- A rubber band holds the battery to a small quadcopter and crosses the bare metal edge of its frame plate. This piece covers that edge between two arms.
- The plate is 2.5 mm thick. Measured from its centre, the edge runs straight at x = 14.5 mm, then turns through inner corners of 6 mm radius into the arms.
- The arms are 8.5 mm wide, with centrelines through the plate's centre at 39° to either side of the x axis.
- Tape is wound round each arm from 27 mm out; keep clear of it.
- The band is 3.5 mm wide, has about 7 N of tension in it and bends by about 12° over this edge.
- It goes on before the tape is wound.
- 600 a year, for dry use.

The band presses on the edge with 2 x 7 x sin 6° = 1.5 N. Spread over 3.5 x 2.5 mm that is about 0.2 MPa, so strength doesn't decide the section. Shape does: a straight strip would have to be held into two inner corners while the glue sets. Sintered PA12 comes out already shaped to the edge and needs no tool for 600 pieces.

The strip is 0.9 mm thick and 2.5 mm high, flush with both faces of the plate. Its inner face follows the straight waist, both 6 mm corners and the start of each arm, which locates it for gluing. The ends are cut square to the arms at 26.8 mm from the centre, 0.2 mm short of the tape. The piece is symmetrical, so one shape serves both sides of the craft.

The model, in CadQuery:

```python
"""Waist trim."""

import math
import cadquery as cq

PLATE_T = 2.5
ARM_ANGLE, ARM_W = 39, 8.5
WAIST_W = 29
WAIST_R = 6
TRIM_T = 0.9
SLIP = 0.2
TAPE = [(27, 2, 3.2, 0, 0.3), (31, 2.5, 3.7, 0.3, 0.7), (32.5, 1.8, 3, -0.2, 0.3), (37, 2.7, 3.8, 0.4, 0.9), (38.5, 2, 3.1, -0.2, 0.4), (43, 3.3, 3.8, 0.3, 1), (44.5, 2.7, 3.1, -0.2, 0.5),
        (48.5, 3.9, 3.7, 0.2, 0.9), (50, 3.4, 3.1, 0, 0.4), (54, 4.1, 3.3, 0, 0.2)]


def waist_edge(gap):
    """The waist corner and the end at the tape, gap outside the plate."""
    angle = math.radians(ARM_ANGLE)
    x, half, reach = WAIST_W / 2 + gap, ARM_W / 2 + gap, TAPE[0][0] - SLIP
    return [(x, x * math.tan(angle) - half / math.cos(angle)),
            (reach * math.cos(angle) + half * math.sin(angle), reach * math.sin(angle) - half * math.cos(angle))]


upper = waist_edge(0) + waist_edge(TRIM_T)[::-1]
lower = [(x, -y) for x, y in upper[::-1]]

trim = cq.Workplane("XY").polyline(upper + lower).close().extrude(PLATE_T)
trim = (
    trim.edges("|Z")
    .filter(lambda e: abs(e.Center().x - (WAIST_W / 2 + TRIM_T)) < 0.01)
    .fillet(WAIST_R - TRIM_T)
)
trim = (
    trim.edges("|Z")
    .filter(lambda e: abs(e.Center().x - WAIST_W / 2) < 0.01)
    .fillet(WAIST_R)
)

result = trim
```
